This part keeps a flooded thruster's rotor centred. The motor drives the propeller through the rotor base, so only bush friction twists the part.

Positions along the axis, from the rotor base's propeller-side face:
- 0 to 5.9 mm: rotor base, aluminium, bore 3.98 mm. It must stay fixed on the part.
- 7 to 10 mm and 31.5 to 34.5 mm: two plain plastic bushes, bore 5.06 mm, wetted by the water. Their flanges reach out to 6 and 35.5 mm.
- 35.6 to 41.6 mm: a collar, bore 5.02 mm, with an M3 set screw at 38.6 mm. It comes off for service, and the part is then drawn out through both bushes.
- Free room up to 50 mm.

Reverse thrust of 45 N pulls the rotor base away from the collar. Speed 3,000 rpm, sandy sea water. 800 a year.

The part runs wet in plastic bushes, so it needs a smooth surface that doesn't rust: ground 5 mm bar of 316 stainless, turned only where needed and then passivated.

At the rotor end I turn a 4 mm seat, 5.9 mm long, and knurl it. Pressed into the 3.98 mm bore, it has to hold the 45 N of reverse thrust. The rotor base stops on the shoulder at 5.9 mm, so no gauge is needed to press it home.

A set screw raises a burr, and a burr on the running diameter would score the bushes when the part is drawn out. So there is a neck of 4.4 mm diameter and 4 mm length under the screw, which gives the burr 0.3 mm of room below the surface. In the neck 45 N makes only 3 MPa.

The total length is 45 mm, 3.4 mm past the collar. Both ends have a 0.5 mm chamfer to lead them in.

CAD program (FreeCAD, mm):

```python
"""Shaft. The brief's 0 lies at z = -17.5 here, and its distances run toward -z. Knurled (drawn plain) where it stands in the rotor base, which stops on its shoulder. The collar's set screw bites in the neck, so that its burr passes the bushes."""

import FreeCAD as App
import Part
from FreeCAD import Vector

BREAK = 0.5  # chamfer on turned edges
BASE_END = -52
TUBE_TOP = -24.5
SHAFT_D = 5
SHAFT_L = 45
SHAFT_SEAT_D = 4
NECK_D = 4.4
NECK_L = 4
BUSH_FLANGE_T = 1
END_PLAY = 0.1
ROTOR_TOP = -17.5
COLLAR_L = 6
ROTOR_BOSS_END = TUBE_TOP + BUSH_FLANGE_T + END_PLAY
COLLAR_Z = BASE_END - BUSH_FLANGE_T - END_PLAY - COLLAR_L
SHAFT_END, NECK_Z = ROTOR_TOP - SHAFT_L, COLLAR_Z + (COLLAR_L - NECK_L) / 2


def make_tube(bore, outside, length, base):
    tube = Part.makeCylinder(outside / 2, length, base)
    return tube.cut(Part.makeCylinder(bore / 2, length, base))


end = Vector(0, 0, SHAFT_END)
shaft = Part.makeCylinder(SHAFT_D / 2, ROTOR_BOSS_END - SHAFT_END, end)
shaft = shaft.fuse(Part.makeCylinder(SHAFT_SEAT_D / 2, SHAFT_L, end)).removeSplitter()
rims = [
    e
    for e in shaft.Edges
    if min(abs(e.CenterOfMass.z - SHAFT_END), abs(e.CenterOfMass.z - ROTOR_TOP)) < 0.01
]
shaft = shaft.makeChamfer(BREAK, rims)
shaft = shaft.cut(make_tube(NECK_D, SHAFT_D + 1, NECK_L, Vector(0, 0, NECK_Z)))

result = shaft
Part.show(result)
```
